Four of these hold the two plates of a small quadcopter apart and make a box of them. Measured from the lower end face:

- The plates' inner faces are 35 mm apart.
- An M3 by 10 screw enters each end on the axis, through a 4 mm plate below and a 3 mm plate above.
- A nut driver of 9 mm outside diameter works alongside, its axis 7.65 mm from this part's axis.
- A propeller tip passes 5.0 mm from the axis.
- A knock on the roof's front can press one piece with up to 90 N along its axis.
- At most 3 g each.
- Outdoor use, in damp grass.

2,000 a year.

The nut driver sets the diameter. It leaves 7.65 − 4.5 = 3.15 mm of radius, so a 6 mm round bar passes with 0.15 mm to spare and also clears the propeller by 2 mm.

In aluminium 6061-T6 the piece weighs about 2.3 g; in steel it would be 6.7 g, over the limit. Strength isn't in question: 90 N on the 21 mm² ring around a thread is about 4 MPa. Anodising deals with the damp.

The screws reach 6 mm in below and 7 mm above. Both ends get the same 8 mm of M3 thread in a 10 mm deep hole, so the piece fits either way up. Drawn bar already has the right diameter, which leaves the lathe only the ends to face, chamfer by 0.3 mm, drill and tap.

The model, in build123d:

```python
"""Standoff."""

from math import radians, tan
from build123d import *

M2, M25, M3 = 2, 2.5, 3
TAP_DRILL = {M2: 1.6, M25: 2.05, M3: 2.5}
DRILL_POINT = 140
LEAD_IN = 0.3
STANDOFF_D, STANDOFF_L = 6, 35
STANDOFF_THREAD, STANDOFF_DRILL = 8, 10
ON_BASE = (Align.CENTER, Align.CENTER, Align.MIN)


def tapped_hole(size, thread, drill):
    """The room of a blind tapped hole, from z = 0 downward."""
    pilot = TAP_DRILL[size] / 2
    point = pilot / tan(radians(DRILL_POINT / 2))
    with BuildPart(mode=Mode.PRIVATE) as hole:
        with BuildSketch(Plane.XZ):
            Polygon((0, 0), (0, -drill - point), (pilot, -drill), (pilot, -thread), (size / 2, -thread),
                    (size / 2, -LEAD_IN), (size / 2 + LEAD_IN, 0), align=None)
        revolve(axis=Axis.Z)
    return hole.part


with BuildPart() as standoff:
    Cylinder(STANDOFF_D / 2, STANDOFF_L, align=ON_BASE)
    chamfer(standoff.edges().filter_by(GeomType.CIRCLE), LEAD_IN)
    with Locations(Location((0, 0, STANDOFF_L)), Location((0, 0, 0), (180, 0, 0))):
        add(tapped_hole(M3, STANDOFF_THREAD, STANDOFF_DRILL), mode=Mode.SUBTRACT)

result = standoff.part
```
